In a robot's gripper two toothed levers mesh under an aluminium deck, and fingers must be kept out of the mesh from below, before and behind. From the point midway between the pivots on the deck's underside, x across, y toward the jaws and z down, the pivots are at x = ±13.5; the levers lie between z = 3.1 and 7.9, have tooth tips of 15 mm radius and arms 10 mm wide that stand 15° outward when the jaws are shut, and the deck has M3 threads at (±4.8, −21.5). Three neighbours leave little room: under the lever at x = −13.5 the pivot screw's head, 7 mm across, reaches down to z = 11; two finger links at x = ±7, level with the levers, reach back to y = 19; and as the jaws open, their spring passes under the mesh, with its top at z = 11.35. The same piece must stop the arms at 14°, because the closing spring goes slack at 13.3°, even if the drive stalls there with 4.1 N m; 40 are needed a year.

Guard and stop fit in one small PA12 print, with no finish.

A floor 1.6 mm thick and 18.6 mm wide runs 0.6 mm under the levers. Behind the mesh it rises to a foot for two M3 screws, and in front to a lip 2 mm thick. Over this width the teeth reach 14.4 mm from the pivots' line; the foot starts at 16 and the lip at 16.4, so both stay clear.

The lip is wider than the floor, about 25 mm, and its ends are slanted to meet the arms' edges at exactly 14°. A stalled drive presses there with 4.1 / 0.0167 = 246 N. Even if one end takes it all, 246 N on about 10 mm² is 25 MPa, which PA12 stands.

The screw holes are 3.4 mm. With the jaws held shut on the lip, the guard centres itself before the screws are tightened.

The model, in CadQuery:

```python
"""Gear guard. Shuts in the sectors' mesh from below, before and behind. Its lip stands between their levers, and stops jaws that are pushed shut.
The origin is the middle of the tool flange, with z up and the jaws toward -y; the brief's datum is at (0, -50, -2.5), and its y and z run the other way."""

import math
import cadquery as cq

CLEAR = {2: 2.2, 2.5: 2.9, 3: 3.4, 4: 4.5, 5: 5.5, 6: 6.6, 10: 11}
DECK_T = 5
GEAR_MODULE = 1.5
GEAR_TEETH = 18
SECTOR_AT = (GEAR_MODULE * GEAR_TEETH / 2, -50)
LINK_W = 10
LINK_Z = -10.4
SHUT = 15
SHUT_STOP = SHUT - 1  # the sectors' levers meet the gear guard's lip while the spring still pulls
GEAR_GUARD_HALF, GEAR_GUARD_Y, GEAR_GUARD_T, GEAR_GUARD_GAP, GEAR_GUARD_SCREW = 9.3, (-68.4, -66.4, -34, -23), 1.6, 0.6, (4.8, -28.5)  # y: its lip and its foot

GEAR_GUARD_POINTS, GEAR_GUARD_Z = [(side * GEAR_GUARD_SCREW[0], GEAR_GUARD_SCREW[1]) for side in (1, -1)], LINK_Z - GEAR_GUARD_GAP - GEAR_GUARD_T

(front, lip, foot, back), deck, stop = GEAR_GUARD_Y, -DECK_T / 2, math.radians(SHUT_STOP)
lever_edge = [(SECTOR_AT[0] + (SECTOR_AT[1] - y) * math.tan(stop) - LINK_W / 2 / math.cos(stop), y) for y in (front, lip)]

# The floor and the foot
guard = (
    cq.Workplane("YZ")
    .polyline([
        (front, GEAR_GUARD_Z),
        (back, GEAR_GUARD_Z),
        (back, deck),
        (foot, deck),
        (foot, GEAR_GUARD_Z + GEAR_GUARD_T),
        (front, GEAR_GUARD_Z + GEAR_GUARD_T),
    ])
    .close()
    .extrude(GEAR_GUARD_HALF, both=True)
    .edges("|X and >Y")
    .fillet(0.5)
)

# The lip, whose ends lie along the shut levers
guard = guard.union(
    cq.Workplane("XY", origin=(0, 0, GEAR_GUARD_Z))
    .polyline([*lever_edge, *((-x, y) for x, y in reversed(lever_edge))])
    .close()
    .extrude(deck - GEAR_GUARD_Z)
)

# The screw holes
guard = (
    guard.copyWorkplane(cq.Workplane("XY", origin=(0, 0, deck)))
    .pushPoints(GEAR_GUARD_POINTS)
    .hole(CLEAR[3])
)

result = guard
```
